A flame detector sits on an outrigger arm, and that arm needs a level seat on the side of a steel bracket bar.

Take the bar's upright side face as one datum and its top as the other. Two 9 mm holes go through that face, 50 mm apart and 28 mm below the top. The face ends 50 mm below the top. The bar's own 5 mm flange overhangs the face by 45 mm at the top, and the bar ends 42 mm beyond the middle of the two holes.

The outrigger, 36 mm wide and 8 thick, stands on a level face 70 mm below the top. One M10 bolt holds it, midway between the two holes and 28 mm out from the face; its nut must be reachable from below. Detector and arm weigh 2 kg, 205 mm out from that bolt, and a fitter may pull down with 100 N at 287 mm.

Outdoor-like damp. 300 a year.

A level seat on an upright face is an L, so this is a length of 6063-T6 aluminium angle, sawn, drilled in a jig and anodised.

The level leg is 50 mm wide and 5 thick, with an 11 mm hole at 28 mm from the back. The upright leg is 65 mm tall. It covers the two bolts and ends 5 mm under the bar's flange.

It is 80 mm long, which leaves 15 mm beyond each M8 hole's centre and stops 2 mm short of the bar's end.

The pull and the weight bend the level leg at its root with about 35.6 N m. If the whole length works, its modulus there is 80 × 25 / 6 = 333 mm³, and the stress about 107 MPa. The upright leg hangs 25 mm below the bar's face, and bends at that face's lower edge with much the same: 36 N m and 108 MPa. At the level leg's 11 mm hole 33 N m meet 69 × 25 / 6 = 288 mm³, which makes 114 MPa, below the alloy's yield; a pull test must show that the length does share the load. Everything under the seat is open for the nut.

The model, in CadQuery:

```python
"""Arm foot. The bar's side face is y = 0 and its top z = 75; x = 0 is midway between the two M8 bolts."""

import cadquery as cq

LEG = 50
WEB = 5
FOOT_Z = 75
FOOT_L = 80
FOOT_H = 65
FOOT_BOLTS = 50
FOOT_BOLT_Z = 28
FOOT_HOLE_Y = 28
CLEAR = {3: 3.4, 4: 4.5, 5: 5.5, 6: 6.6, 8: 9, 10: 11}

FOOT_HOLES = [(side * FOOT_BOLTS / 2, FOOT_Z - FOOT_BOLT_Z) for side in (-1, 1)]

result = (
    cq.Workplane("YZ")
    .polyline([(0, 0), (LEG, 0), (LEG, WEB), (WEB, WEB), (WEB, FOOT_H), (0, FOOT_H)])
    .close()
    .extrude(FOOT_L / 2, both=True)
    .copyWorkplane(cq.Workplane("XY", origin=(0, 0, WEB)))
    .pushPoints([(0, FOOT_HOLE_Y)])
    .hole(CLEAR[10], WEB)
    .copyWorkplane(cq.Workplane("XZ"))
    .pushPoints(FOOT_HOLES)
    .hole(CLEAR[8], WEB)
)
```
